A steel tube through the fuselage carries a drone's front wing. This piece passes the wing's lift from the tube to the left fuselage side.

Datum: x forward from the firewall, y left, z up; mm.
- Tube: 25 diameter, axis through (2440, 166, 470), running outwards 20.5° forward and 1° down.
- Shell: 1.8 thick. Its outside at x = 2450 lies at y = 162, 175 and 177 for z = 426, 470 and 514, and it narrows forwards by about 1 in 10.
- Shell opening at the tube: z 440 to 500, extending well beyond it fore and aft.
- A 6 mm plywood frame stands across the fuselage at x 2470 to 2476 and can be notched up to 12 deep from the shell's outside.
- Lift up to 600 N, upwards.
- Keep everything inboard of y = 140 free.
- 40 a year.

The shell is cut away just where the tube passes, so the block has to bridge the opening and reach the frame. Its outer face follows a double curve and its bore runs aslant. Printing it in PA12 makes both without a tool at 40 a year.

The block is 88 mm high, so it laps the shell by 14 mm above and below the opening. It is about 62 mm long, from 22 mm behind the tube's axis to 4 mm past the frame, and fills the frame's notch. The bonded laps come to about 1,700 mm², so 600 N makes only 0.35 MPa in shear, before the frame takes its part.

It reaches 12 mm in from the shell's outside, which leaves 10 mm of nylon round the tube. Bearing pressure there is 600 / (25 x 10) = 2.4 MPa. The bore is 25.36 mm, for a 0.18 mm glue line all round.

The model, in CadQuery:

```python
"""Left front joiner block. Bridges the passage inside the shell, and hangs shell and frame on the main joiner."""

import math
import cadquery as cq

FUSELAGE_WALL = 1.8
BOND = 0.18  # glue line between shells, and round what is bonded into them
NOSE_X = 2826
FUSELAGE = [
    (-20, 76, 396, 548, 2.0, 2.0), (300, 105, 381, 586, 2.1, 2.3), (700, 142, 368, 633, 2.2, 2.8), (1100, 171, 362, 676, 2.3, 3.2),
    (1500, 190, 361, 707, 2.3, 3.2), (1900, 198, 363, 723, 2.3, 3.2), (2200, 195, 367, 712, 2.3, 3.2), (2450, 177, 373, 671, 2.2, 3.0),
    (2620, 146, 387, 619, 2.1, 2.7), (2730, 103, 409, 565, 2.1, 2.4), (2795, 55, 441, 517, 2.0, 2.2), (NOSE_X, 0, 478, 478, 2.0, 2.0),
]
ENDS = (-NOSE_X, NOSE_X)
WIDEST = 0.46  # of a section's height
SEAM_DRAFT = 1.5  # degrees, where two half shells meet

# The front wing
ORIGIN = (2500, 0, 479)  # a point of the chord plane on the centre line
INCIDENCE = 4.5
DIHEDRAL = -2.8
SWEEP = 20.5  # of spar, hinge line and trailing edge, forward
EDGE_X = 2580  # the trailing edge at the boom
SEAM = 245  # where the panel meets the root fairing
PASSAGE = (2400, 470, 290, 60)  # in the fuselage's side, under the fairing: x, z, length, height

BOOM_Y = 1040
SPAR_AHEAD, SPAR_Z = 175, 4  # from the trailing edge and the chord plane
JOINER_BLOCK = (22, 14, 12)  # length behind the joiner, lap on the shell above and below the passage, depth from the outside
JOINER = 25  # diameter
REACH = 260  # of the joiner, past the seam
PLY = 6
LEG_X = 2425
LEG_PLATE = (90, 144, 8)


def blend(rows, at):
    """The row at `at`, on curves through the rows that never overshoot. Between two rows that lie far apart the curves are straight."""
    steps = [b[0] - a[0] for a, b in zip(rows, rows[1:])]
    k = min(max(sum(r[0] <= at for r in rows) - 1, 0), len(steps) - 1)

    def rate(i, c):
        return (rows[i + 1][c] - rows[i][c]) / steps[i]

    def slope(i, c):
        if i in (0, len(steps)):
            return rate(min(i, len(steps) - 1), c)
        p, q, g, h = rate(i - 1, c), rate(i, c), steps[i - 1], steps[i]
        if max(g / h, h / g) > 8:
            return p if g > h else q
        return 3 * (g + h) / ((2 * h + g) / p + (h + 2 * g) / q) if p * q > 0 else 0

    t, h = (at - rows[k][0]) / steps[k], steps[k]
    return [(1 + 2 * t) * (1 - t) ** 2 * rows[k][c] + t * t * (3 - 2 * t) * rows[k + 1][c] + t * (1 - t) * h * ((1 - t) * slope(k, c) - t * slope(k + 1, c)) for c in range(1, len(rows[0]))]


def spaced(a, b, count):
    return [a + (b - a) * k / count for k in range(count + 1)]


def sunk(surface, s, u, wall):
    """The point (s, u) of a surface, moved in by the wall along its normal."""
    e = 1e-4
    return surface(s, u) - (surface(s, u + e) - surface(s, u - e)).cross(surface(s + e, u) - surface(s - e, u)).normalized() * wall


def station(x, ends):
    """x as an angle that runs from one rounded end to the other."""
    return math.acos(1 - 2 * (x - ends[0]) / (ends[1] - ends[0]))


def hull(rows, ends, wall, count, start):
    """The room inside a body along x through rounded sections, within a wall, from `start` on."""
    table = [(station(r[0], ends), *r[1:]) for r in rows]

    def surface(s, u):
        half, low, high, above, below = blend(table, s)
        c, n = math.cos(u), math.sin(u)
        power, mid = above if n > 0 else below, low + WIDEST * (high - low)
        r = (abs(c) ** power + abs(n) ** power) ** (-1 / power)
        height = (high - mid if n > 0 else mid - low) - math.tan(math.radians(SEAM_DRAFT)) * half * abs(c) * n ** 8
        return cq.Vector(ends[0] + (ends[1] - ends[0]) * (1 - math.cos(s)) / 2, half * r * c, mid + height * r * n)

    stations = spaced(station(start, ends), math.pi - 0.02, count)
    angles = spaced(-math.pi / 2, math.pi / 2, 18)
    wires = []
    for s in stations:
        left = [sunk(surface, s, u, wall) for u in angles]
        if s in (stations[0], stations[-1]):
            left = [cq.Vector(left[5].x, p.y, p.z) for p in left]
        for i in (0, -1):
            left[i] = cq.Vector(left[i].x, 0, left[i].z)
        right = [cq.Vector(p.x, -p.y, p.z) for p in left[::-1]]
        wires.append(cq.Wire.assembleEdges([cq.Edge.makeSpline(half, parameters=angles) for half in (left, right)]))
    return cq.Solid.makeLoft(wires)


def fuselage_body(wall):
    return hull(FUSELAGE, ENDS, wall, 40, start=-15)


def fuselage_row(x):
    return blend([(station(r[0], ENDS), *r[1:]) for r in FUSELAGE], station(x, ENDS))


def at(place, x=0, y=0, z=0):
    return cq.Vector(*(place * cq.Location((x, y, z))).toTuple()[0])


def wing_frame():
    return (
        cq.Location(ORIGIN)
        * cq.Location((0, 0, 0), (1, 0, 0), DIHEDRAL)
        * cq.Location((0, 0, 0), (0, 1, 0), -INCIDENCE)
        * cq.Location((-ORIGIN[0], 0, 0))
    )


def spar_x(y):
    return EDGE_X + SPAR_AHEAD / math.cos(math.radians(SWEEP)) + (y - BOOM_Y) * math.tan(math.radians(SWEEP))


def root_frame():
    """In the wing's frame: where the main tube's axis crosses the root seam."""
    return cq.Location((spar_x(SEAM), SEAM, SPAR_Z)) * cq.Location((0, 0, 0), (0, 0, 1), -SWEEP)


def joiner_ends():
    """The joiner's apex on the centre line, and the tip of its left arm."""
    root = wing_frame() * root_frame()
    seam = at(root)
    along = (at(root, y=1) - seam).normalized()
    return seam - along * (seam.y / along.y), at(root, y=REACH)


(behind, lap, depth), (_, z, _, height) = JOINER_BLOCK, PASSAGE
apex, tip = joiner_ends()
arm = tip - apex
x = (apex + arm * ((fuselage_row(PASSAGE[0] + 40)[0] - depth) / tip.y)).x
frame = LEG_X + (LEG_PLATE[0] + PLY) / 2 + PLY / 2

joiner = (
    cq.Workplane(cq.Plane(origin=apex, normal=arm))
    .circle(JOINER / 2 + BOND)
    .extrude(arm.Length)
)

result = (
    cq.Workplane("XY")
    .box(frame + 4 - (x - behind), 300, height + 2 * lap, centered=False)
    .translate((x - behind, 0, z - height / 2 - lap))
    .intersect(cq.Workplane(obj=fuselage_body(FUSELAGE_WALL + BOND)))
    .cut(cq.Workplane(obj=fuselage_body(depth)))
    .cut(joiner)
)
```
